One water feed has to become two at the nose of a milling spindle. The block screws to the flat side of the spindle's housing; call that face z = 0.

The housing has two M6 threads, 14 mm deep, at x = ±24, y = 21, and its lower edge is at y = 6; below that the block may hang free. Two jointed hoses, each with a 7 mm way, screw in from left and right on one line at y = 0, z = 14. The feed's union comes from +y at x = 0, z = 14. All three have M16 x 1.5 stems, 10 mm long.

Water at 3 bar, full of stone dust outside, and the hoses get bent by hand. Keep it light, as it rides on the robot's wrist. 500 a year.

Three threaded ports that meet inside a small block call for milling and cross drilling. I choose 6061-T6, since it is light and stands the water.

The block is 70 x 46 x 28 mm. With the ports on z = 14 that leaves 6 mm of metal in front of and behind each M16 thread, enough for hoses that are bent by hand. It reaches from y = −15 to 31, which leaves 7 mm below the hose ports and lets the block hang past the housing's edge.

The hose ports have 12 mm of thread, and an 8 mm passage joins them. At 50 mm² it is wider than a hose's 38 mm², so it doesn't throttle. The feed port is drilled deep enough to break into the middle of the passage, so no extra hole has to be plugged.

Two 6.6 mm holes go right through for long M6 screws. They pass nearly 10 mm clear of the hose ports.

The part in FreeCAD (millimetres):

```python
"""Coolant manifold."""

import FreeCAD as App
import Part
from FreeCAD import Vector

CLEAR = {3: 3.4, 4: 4.5, 5: 5.5, 6: 6.6, 8: 9, 10: 11, 12: 13.5, 16: 17.5, 20: 22, 24: 25}
POINT = 0.3  # a 118 degree drill point's height, in diameters
WAYS = {"+X": Vector(1, 0, 0), "-X": Vector(-1, 0, 0), "+Y": Vector(0, 1, 0)}


def rounded(long, wide, thick, radius, x=0, y=0):
    plate = Part.makeBox(long, wide, thick, Vector(x - long / 2, y - wide / 2, 0))
    upright = [e for e in plate.Edges if e.BoundBox.ZLength > thick / 2]
    return plate.makeFillet(radius, upright)


def port(at, way, d, depth, fine):
    """A blind tapped hole, down from a point on the face that looks that way."""
    down = WAYS[way] * -1
    tapped = depth + 1.25 * fine  # A blind thread runs on by the tap's lead.
    drilled = depth + 3 * fine
    drill = d - fine
    thread = Part.makeCylinder(d / 2, tapped, at, down)
    bore = Part.makeCylinder(drill / 2, drilled, at, down)
    point = Part.makeCone(drill / 2, 0, POINT * drill, at + down * drilled, down)
    return thread.multiFuse([bore, point]).removeSplitter()


thick = 28
part = rounded(70, 46, thick, 4, y=8)

screws = [Part.makeCylinder(CLEAR[6] / 2, thick, Vector(x, y, 0)) for x, y in ((-24, 21), (24, 21))]
rear_port = port(Vector(35, 0, 14), "+X", 16, 12, fine=1.5)
front_port = port(Vector(-35, 0, 14), "-X", 16, 12, fine=1.5)
feed_port = port(Vector(0, 31, 14), "+Y", 16, 25, fine=1.5)
passage = Part.makeCylinder(8 / 2, 38, Vector(-19, 0, 14), Vector(1, 0, 0))

for hole in [*screws, rear_port, front_port, feed_port, passage]:
    part = part.cut(hole)

result = part.removeSplitter()
Part.show(result)
```
